A spraying drone needs 1,000 vessels a year that hold 10 L of crop chemical, carry a 4 kg battery and fit between its legs and arms. With heights from the ground, x and y from the centre and +y ahead, six M4 screws carry it from below at radius 160 and height 229 mm, every 60° from +x, beside legs 20 mm wide that stand outward of radius 175; arms 43 mm thick cross above at 364, with leg sockets 29 mm wide that reach down to 322 outward of radius 167, the hub's base, 198 mm across, is at 340, the battery, 132 mm wide, slides in from ahead to y = −83 with its underside at 256, and six M4 threads below it hold its rails, at x = ±40, y = −50 and 115, and its catch, at x = 0, y = 86 and 102, which bends 7 mm down ahead of y = 118. A pump hangs from M4 screws at x = ±28, y = −79 and −133, height 224, and returns liquid by a 12 mm hole at x = 0, y = −150; the drain's neck, 62 mm in bore, needs the flat end of an 80 mm boss at 178, and the filler's neck, 55 mm across, a flat at −30°; landings triple the weight, and the mould can neither hold loose metal parts nor draw side pins.

This is a closed, hollow shape with deep pockets, so I mould it rotationally in HDPE, which bears the chemicals. Blow moulding would thin the wall in the deep battery bay.

The body is 450 mm across. Its lobes fill the gaps between the legs, with a dish for the hub and troughs for the arms. I estimate 11 L, to be checked by filling. The wall is 2.5 mm. Recesses have 1.5 to 2° of draft, because the shell shrinks on to them, and rims are rounded by 4 to 6 mm so that powder flows evenly. The leg grooves need none, as the shell shrinks away from them. The insert sockets are drawn straight, though: before the mould is made, their pins need 1° as well, from 7.2 mm at the mouth to 6.8 mm at the bottom.

The battery bay is 135 mm wide, with its floor 4 mm below the pack to leave room for rails.

Threads come from inserts melted into 18 blind sockets, 7 mm wide and 11 mm deep, so no screw pierces the wall. All stand upright, along the pull; two spare ones at the rear sit in niches for that reason. A landing puts about 80 N on each support if they share it evenly. Drain, filler and a 12 mm return port are cut afterwards.

The part in build123d (millimetres):

```python
"""Tank."""

import functools
import math
from build123d import *

ARMS = (1, 2, 3, 4, 5, 6)
ARM_STEP = 60
SPUR_TOP = 229
SPUR_SCREW_R = 160
TANK_R, TANK_Z, TANK_UP, TANK_DOWN, TANK_WALL, TANK_EDGE = 225, 293, 75, 100, 2.5, 12
SOFT_RIM, RIM, TIGHT_RIM = 6, 5, 4  # radii at the rims of its recesses
LOBE_HALF, GROOVE_R, GROOVE_CORNER = 77.5, 172, 5
TROUGH_D, TROUGH_AT, TROUGH_SLOPE = 48, (168, 340), 22
DISH_Z, DISH_R = 338, 101
POCKET_HALF, POCKET_Z, POCKET_BACK, POCKET_CORNER = 67.5, 252, -87, 5
POCKET_DRAFT, RECESS_DRAFT = 1.5, 2  # the shell shrinks on to these cores
NOTCH_W, NOTCH_Z, NOTCH_FROM = 20, 242, 116
LIP_Y, WALLS_FROM, WALLS_TOP, NOSE_HALF = 178, 104, 312, 86
SHELF_Z, SHELF_W, SHELF_R = SPUR_TOP, 27, 149
PUMP_BAY, PUMP_BAY_Y, PUMP_BAY_Z = (84, 114), -123, 224
FACET_AT, FACET_TILT, FACET_PITCH = (-192, 244), 38, 40
NICHE_AT, NICHE = (-188, 247), (16, 30)  # the facet's two inserts stand upright in niches, so that their pins draw with the mould
SUMP_Z = 178
SUMP_BORE = 50
SUMP_CORNER = 3.5
SUMP_BLEND = 6
FILLER_ANGLE = -30
FILLER_AT = (196, 358)
FILLER_TILT = 28
FILLER_SPIGOT = (50, 3)
SUMP_BOSS_D = 80
FILLER_SHOULDER_D, FILLER_FOOT = 62, (180, 300, 84)
TANK_INSERT = (7, 10)
INSERT_SOCKET = 11
JET_Y = -150
JET_HOLE = 12
PUMP_Y = -106
PUMP_FEET = (28, 27)
GUIDE_X = 40
GUIDE_FROM = -70
GUIDE_HOLES = (20, 185)
LATCH_Y = 86
LATCH_HOLES = (0, 16)
ADD = Mode.ADD
CUT = Mode.SUBTRACT
UP = (0, 0, 1)
OUT = (1, 0, 0)
SIDES = (1, -1)


def polar(r, angle, *z):
    return (r * math.cos(math.radians(angle)), r * math.sin(math.radians(angle)), *z)


def level(z, way=1):
    """A sketch plane at height z that extrudes up (1) or down (-1), where the sketch's y runs the other way."""
    return Plane((0, 0, z), x_dir=OUT, z_dir=(0, 0, way))


def outline(plane, points):
    """A closed outline; a third number rounds that corner."""
    with BuildSketch(plane) as sketch:
        Polygon(*[point[:2] for point in points], align=None)
        for u, v, *radius in points:
            if radius:
                fillet(sketch.vertices().sort_by_distance((u, v, 0))[0], radius[0])
    return sketch.sketch


def rectangle(plane, at, size, r=0):
    with BuildSketch(plane) as sketch:
        with Locations(at):
            RectangleRounded(*size, r) if r else Rectangle(*size)
    return sketch.sketch


def circle(plane, d):
    with BuildSketch(plane) as sketch:
        Circle(d / 2)
    return sketch.sketch


def pad(plane, at, size, height, r=0, draft=0, mode=ADD):
    add(extrude(rectangle(plane, at, size, r), height, taper=draft, mode=Mode.PRIVATE), mode=mode)


def turned(points, mode=ADD):
    """An outline of (radius, z) revolved about z."""
    revolve(outline(Plane.XZ, points), Axis.Z, mode=mode)


def all_round(start=0):
    """Repeats a feature once for each arm."""
    return PolarLocations(0, len(ARMS), start)


ARM_ANGLES = [ARM_STEP * n for n in ARMS]
FILLER = Rot(0, 0, FILLER_ANGLE) * Pos(FILLER_AT[0], 0, FILLER_AT[1]) * Rot(0, FILLER_TILT, 0)
FACET = Pos(0, *FACET_AT) * Rot(180 - FACET_TILT, 0, 0)
PUMP_SCREWS = [(s * PUMP_FEET[0], PUMP_Y + t * PUMP_FEET[1]) for s in SIDES for t in SIDES]
GUIDE_SCREWS = [(s * GUIDE_X, GUIDE_FROM + y) for s in SIDES for y in GUIDE_HOLES]
TANK_INSERTS = [  # each on the tank's skin, its z pointing out
    *[Pos(*polar(SPUR_SCREW_R, angle, SHELF_Z)) * Rot(180, 0, 0) for angle in ARM_ANGLES],
    *[Pos(x, y, PUMP_BAY_Z) * Rot(180, 0, 0) for x, y in PUMP_SCREWS],
    *[Pos(x, y, POCKET_Z) for x, y in GUIDE_SCREWS],
    *[Pos(0, LATCH_Y + y, POCKET_Z) for y in LATCH_HOLES],
    *[Pos(s * FACET_PITCH / 2, *NICHE_AT) * Rot(180, 0, 0) for s in SIDES]]
TANK_OPENINGS = [((0, 0, SUMP_Z), UP, SUMP_BORE), ((0, JET_Y, PUMP_BAY_Z), UP, JET_HOLE), (FILLER.position, -Plane(FILLER).z_dir, FILLER_SPIGOT[0])]


def leg_groove(inset):
    """The plan of the groove that a leg stands in; its flanks are the sides of two lobes."""
    def flank(r):
        return (r / 2 - LOBE_HALF + inset) / math.cos(math.radians(ARM_STEP / 2))
    near, far, r = GROOVE_R - inset, TANK_R + 20, GROOVE_CORNER + inset
    return [(near, -flank(near), r), (far, -flank(far)), (far, flank(far)), (near, flank(near), r)]


def recess(plane, at, size, depth, corner, inset, draft=RECESS_DRAFT):
    """A drafted recess with rounded corners and floor, from its floor outward; inset makes it a wall larger."""
    with BuildPart() as tool:
        pad(plane.offset(-inset), at, (size[0] + 2 * inset, size[1] + 2 * inset), depth, corner + 2 + inset, -draft)
        fillet(tool.faces().sort_by(Axis(plane.origin, plane.z_dir))[0].edges(), corner + inset)
    return tool.part


def insert_room(inset):
    """The socket of an insert; with inset, the wall that closes over it."""
    r, length = TANK_INSERT[0] / 2 + inset, INSERT_SOCKET + inset
    with BuildPart() as room:
        turned([(0, 1), (0, -length), (r, -length, inset) if inset else (r, -length), (r, 1)])
    return room.part


def tank_pockets(inset):
    """The battery's pocket, and the notch for its latch."""
    return [recess(level(POCKET_Z), (0, POCKET_BACK + 160), (2 * POCKET_HALF, 320), 130, POCKET_CORNER, inset, POCKET_DRAFT), recess(level(NOTCH_Z), (0, NOTCH_FROM + 70), (NOTCH_W, 140), 30, 3, inset)]


def tank_nose(inset):
    """What is cut off the front lobe, so that the pocket's side walls and lip end blunt."""
    back, top, front, half = WALLS_FROM - inset, WALLS_TOP - inset, LIP_Y - inset, NOSE_HALF + inset
    with BuildPart() as nose:
        extrude(outline(Plane.YZ, [(back, 400), (back, top, 8 + inset), (front, top, TANK_EDGE - inset), (front, SUMP_Z), (2 * TANK_R, SUMP_Z), (2 * TANK_R, 400)]), half, both=True)
        fillet([e for f in nose.faces().filter_by(Plane.YZ) for e in f.edges() if e.center().Y < 2 * TANK_R - 1 and SUMP_Z + 1 < e.center().Z < 399], TIGHT_RIM + inset)
    return nose.part


def tank_trough(inset):
    """The trough that an arm's root lies in."""
    return Pos(TROUGH_AT[0], 0, TROUGH_AT[1]) * Rot(0, 90 + TROUGH_SLOPE, 0) * Pos(0, 0, -90) * Rot(0, 0, 180) * Solid.make_cylinder(TROUGH_D / 2 + inset, 160)


def sharp_edges(part):
    """The edges at which two faces meet at an angle."""
    faces = {}
    for face in part.faces():
        for edge in face.edges():
            faces.setdefault(edge, []).append(face)
    return [edge for edge, pair in faces.items() if len(pair) == 2 and pair[0].normal_at(edge @ 0.5).get_angle(pair[1].normal_at(edge @ 0.5)) > 3]


def filler_shoulder(inset):
    with BuildPart() as shoulder:
        loft([circle(Plane(Rot(0, 0, FILLER_ANGLE) * Pos(FILLER_FOOT[0], 0, FILLER_FOOT[1])), FILLER_FOOT[2] - 2 * inset), circle(Plane(FILLER).offset(-inset), FILLER_SHOULDER_D - 1.8 * inset)])
    return shoulder.part


@functools.cache
def tank_body(inset):
    """The tank's outer shape, or with inset = its wall the room inside."""
    with BuildPart() as body:
        with BuildSketch(Plane.YZ) as section:
            with BuildLine():
                EllipticalCenterArc((0, TANK_Z), TANK_R - inset, TANK_UP - inset, 0, arc_size=90)
                EllipticalCenterArc((0, TANK_Z), TANK_R - inset, TANK_DOWN - inset, 270, arc_size=90)
                Line((0, TANK_Z + TANK_UP - inset), (0, TANK_Z - TANK_DOWN + inset))
            make_face()
            neck = SUMP_BOSS_D / 2 - inset
            add(outline(Plane.XY, [(0, SUMP_Z + inset), (neck, SUMP_Z + inset, SUMP_CORNER - inset), (neck, TANK_Z), (0, TANK_Z)]))
            fillet(section.vertices().sort_by_distance((neck, TANK_Z - TANK_DOWN, 0))[0], SUMP_BLEND + inset)
            add(outline(Plane.XY, [(0, DISH_Z - inset), (DISH_R + inset / 2, DISH_Z - inset, 8 + inset), (DISH_R + 30 + inset / 2, DISH_Z + 30 - inset), (0, DISH_Z + 30)]), mode=CUT)
            fillet(section.vertices().sort_by(Axis.Y)[-1], TANK_EDGE - inset)
        revolve(axis=Axis.Z)
        with all_round():
            add(extrude(outline(level(SUMP_Z), leg_groove(inset)), 200, mode=Mode.PRIVATE), mode=CUT)
        fillet(sharp_edges(body), TANK_EDGE - inset)
        add(filler_shoulder(inset))
        fillet([edge for edge in sharp_edges(body) if edge.geom_type != GeomType.CIRCLE], SOFT_RIM + inset)
        fillet(sharp_edges(body), 3 - inset)
        pocket, notch = tank_pockets(inset)
        troughs = [Rot(0, 0, angle) * tank_trough(inset) for angle in ARM_ANGLES]
        shelves = [Rot(0, 0, angle) * recess(level(SHELF_Z, -1), (SHELF_R + 20, 0), (40, SHELF_W), 40, 3, inset) for angle in ARM_ANGLES]
        pump_bay = recess(level(PUMP_BAY_Z, -1), (0, -PUMP_BAY_Y), PUMP_BAY, 50, 5, inset)
        for hollows, rim in ((tank_nose(inset), RIM), (troughs, RIM), (pocket, TIGHT_RIM), (notch, TIGHT_RIM), ([*shelves, pump_bay], SOFT_RIM)):
            add(hollows, mode=CUT, clean=False)
            fillet(sharp_edges(body), rim - inset)
        pad(Plane(FACET).offset(-inset), (0, 0), (150, 150), 30, mode=CUT)
        facet_rim = sharp_edges(body)
        add([recess(level(NICHE_AT[1], -1), (s * FACET_PITCH / 2, (NICHE[1] - NICHE[0]) / 2 - NICHE_AT[0]), NICHE, 30, 3, inset) for s in SIDES], mode=CUT, clean=False)
        fillet([edge for edge in sharp_edges(body) if edge not in facet_rim], TIGHT_RIM - inset)
        add([place * insert_room(inset) for place in TANK_INSERTS], mode=CUT, clean=False)
    return body.part


with BuildPart() as tank:
    add(tank_body(0), clean=False)
    add(tank_body(TANK_WALL), mode=CUT, clean=False)
    add([Solid.make_cylinder(d / 2, 2 * TANK_WALL + 2, Plane(at, z_dir=way).offset(-2)) for at, way, d in TANK_OPENINGS], mode=CUT, clean=False)

result = tank.part
```
